Sheets of this form make up the 150 mm stator core of a six-pole, three-phase servo motor that runs at up to 75 Hz; 450,000 are needed a year. About the shaft axis, the core is bonded with epoxy into a 168 mm aluminium bore, where 6 mm pins at the bottom reach 2.3 mm inward to key it, and the rotor inside is 102.6 mm across with a gap flux density of about 0.4 T and four magnet rows, each turned 2.5 degrees from the last. The winding has 18 coils of 21 turns, each turn three 1.0 mm wires, in insulation 0.25 mm thick.

Eighteen coils have 36 sides, so the sheet gets 36 slots, two per pole and phase. Their pitch of 10 degrees equals four steps of the rotor's stagger, which evens out the cogging.

The sheet is 0.5 mm electrical steel, thin enough to hold down eddy losses at 75 Hz. At this number a progressive die is the only sensible way: slots and notch first, then the bore, then the rim.

The bore is 104 mm, for a running gap of 0.7. The slots widen outward so that the teeth stay parallel at 2.75 mm. A tooth gathers the flux of 9.1 mm of bore, so it carries about 0.4 x 9.1/2.75 = 1.3 T. The mouths are 2.6 mm wide and let the 1.0 mm wires in.

Outside the slots, 14 mm of steel closes the flux path. The rim is 167.85 mm, which leaves 0.075 mm for the epoxy, and the notch is 6.2 mm wide for the pins.

CAD program (build123d, mm):

```python
"""Stator lamination."""

import math
from build123d import *

DRAFT = 2  # degrees, the default of lean(), not used on this sheet
HOUSING_BORE = 168
PIN_D = 6
CORE_BORE = 104
CORE_D = HOUSING_BORE - 0.15  # leaves the bond line; a light shrink fit would let go in service, as the housing gains 0.0019 a kelvin on the core
SHEET = 0.5
SLOTS, SLOT_MOUTH, TOOTH_TIP, SLOT_NECK_R, SLOT_NECK_W, SLOT_END_R = 36, 2.6, 0.8, 53.5, 6.6, 70
NOTCH_W, NOTCH_DEPTH = PIN_D + 0.2, 2.5
SLOT_PITCH = 360 / SLOTS


def polar(radius, angle):
    return radius * math.cos(math.radians(angle)), radius * math.sin(math.radians(angle))


def lean(depth, angle=DRAFT):
    """How far a wall that leans by that angle moves over that depth."""
    return depth * math.tan(math.radians(angle))


def outline(points, plane=Plane.XY):
    """A face through (x, y) corners; a third number rounds that corner."""
    with BuildSketch(plane) as face:
        with BuildLine():
            Polyline(*[p[:2] for p in points], close=True)
        make_face()
        for x, y, *radius in points:
            if radius:
                fillet(face.vertices().sort_by_distance((x, y, 0))[0], radius[0])
    return face.sketch


FLANK = SLOT_PITCH / 2
SLOT_APEX = SLOT_NECK_R - SLOT_NECK_W / 2 / math.tan(math.radians(FLANK))  # where the two flanks would meet
SLOT_ROUND_AT = (SLOT_END_R + SLOT_APEX * math.sin(math.radians(FLANK))) / (1 + math.sin(math.radians(FLANK)))
SLOT_ROUND_R = SLOT_END_R - SLOT_ROUND_AT


def slot_shape(inset, start):
    """The slot from the radius start outward, less inset all round."""
    radius = SLOT_ROUND_R - inset
    dx, dy = polar(radius, 90 + FLANK)
    half = dy - lean(SLOT_ROUND_AT + dx - start, FLANK)
    with BuildSketch() as slot:
        with BuildLine():
            Polyline((SLOT_ROUND_AT + dx, dy), (start, half), (start, -half), (SLOT_ROUND_AT + dx, -dy))
            ThreePointArc((SLOT_ROUND_AT + dx, -dy), (SLOT_ROUND_AT + radius, 0), (SLOT_ROUND_AT + dx, dy))
        make_face()
    return slot.sketch


def stator_slot():
    tip = CORE_BORE / 2 + TOOTH_TIP
    with BuildSketch() as slot:
        add(slot_shape(0, SLOT_NECK_R))
        add(outline([(tip - 2, -SLOT_MOUTH / 2), (tip, -SLOT_MOUTH / 2), (SLOT_NECK_R, -SLOT_NECK_W / 2), (SLOT_NECK_R, SLOT_NECK_W / 2), (tip, SLOT_MOUTH / 2), (tip - 2, SLOT_MOUTH / 2)]))
    return slot.sketch


def stator_blank():
    with BuildSketch() as blank:
        Circle(CORE_D / 2)
        with Locations((0, -HOUSING_BORE / 2)):
            RectangleRounded(NOTCH_W, 2 * NOTCH_DEPTH, 0.4, mode=Mode.SUBTRACT)
    return blank.sketch


with BuildPart() as lamination:
    with BuildSketch():
        add(stator_blank())
        Circle(CORE_BORE / 2, mode=Mode.SUBTRACT)
        with PolarLocations(0, SLOTS, start_angle=FLANK):
            add(stator_slot(), mode=Mode.SUBTRACT)
    extrude(amount=SHEET)

result = lamination.part
```
